- Helps keep a robot's cart from tipping to the rear: at least 45 N m about the rear feet, at Y 242.
- Datum: the cart's middle, on the underside of a steel backing plate; Y to the rear, Z up.
- Backing plate: M8 threads through 15 mm, at X ±120, Y -196 and -56.
- Steel beams stand at X ±152.
- In front, a switch box ends at Y -250.
- Below, a cabinet's roof lies at Z -28.
- A bundle of thin leads comes out of the switch box at X 82, Z -5, runs back to Y -205, and there turns straight down into an 18 mm grommet in the roof. The weight must go on or come off without unthreading it.
- Behind, screw heads begin at Y 61.
- Dry, dusty; no other load. One per cart, 50 carts a year.

Weight counts most at the front, so the plate starts at Y -246, just behind the switch box, and ends at Y -6. It is 300 mm wide, with 2 mm to each beam.

Steel plate of 25 mm uses nearly all of the 28 mm above the cabinet. The mass is about 13.8 kg, and its middle lies 366 mm in front of the rear feet: 13.8 × 9.81 × 0.366 = 50 N m.

The 3 mm left below have no room for screw heads, so the four M8 screws are countersunk. Nor is there room for a key: the weight goes on or comes off while backing plate and cabinet are apart. A notch 30 mm wide runs in from the front edge past the leads. Unlike a hole, it lets the plate pass them sideways.

S235 is cheap mass and needs no accuracy here. The outline is plasma-cut, and the holes are drilled and countersunk.

The model, in build123d:

```python
"""Counterweight. Hangs under the backing plate, with a notch for the buttons' leads. Z is 0 on its own underside, 25 below the brief's datum"""

from build123d import *

CLEARANCE = {2.5: 2.9, 3: 3.4, 4: 4.5, 5: 5.5, 6: 6.6, 8: 9, 10: 11, 12: 13.5}
SUNK_HEAD = {6: (13.44, 4), 8: (17.92, 5)}  # head, key
WEIGHT_W, WEIGHT_Y, WEIGHT_T, WEIGHT_SCREWS, WEIGHT_NOTCH = 300, (-246, -6), 25, (120, 70), 30


def rounded(w, h, r, plane=Plane.XY, at=(0, 0)):
    with BuildSketch(plane) as sketch:
        with Locations(at):
            RectangleRounded(w, h, r)
    return sketch.sketch


def from_below(z, places):
    return [Pos(x, y, z) * Rot(180, 0, 0) for x, y in places]


def corners(x, y, at=(0, 0)):
    return [(at[0] + sx * x, at[1] + sy * y) for sx in (-1, 1) for sy in (-1, 1)]


BUTTON_LEAD_HOLE = (82, -205)
WEIGHT_FIXINGS = corners(*WEIGHT_SCREWS, (0, sum(WEIGHT_Y) / 2))

front, end = WEIGHT_Y[0], BUTTON_LEAD_HOLE[1] + WEIGHT_NOTCH / 2
with BuildPart() as part:
    extrude(rounded(WEIGHT_W, WEIGHT_Y[1] - front, 12, at=(0, sum(WEIGHT_Y) / 2)), WEIGHT_T)
    extrude(rounded(WEIGHT_NOTCH, 2 * (end - front), 12, at=(BUTTON_LEAD_HOLE[0], front)), WEIGHT_T, mode=Mode.SUBTRACT)
    with Locations(*from_below(0, WEIGHT_FIXINGS)):
        CounterSinkHole(CLEARANCE[8] / 2, SUNK_HEAD[8][0] / 2, counter_sink_angle=90)

result = part.part
```
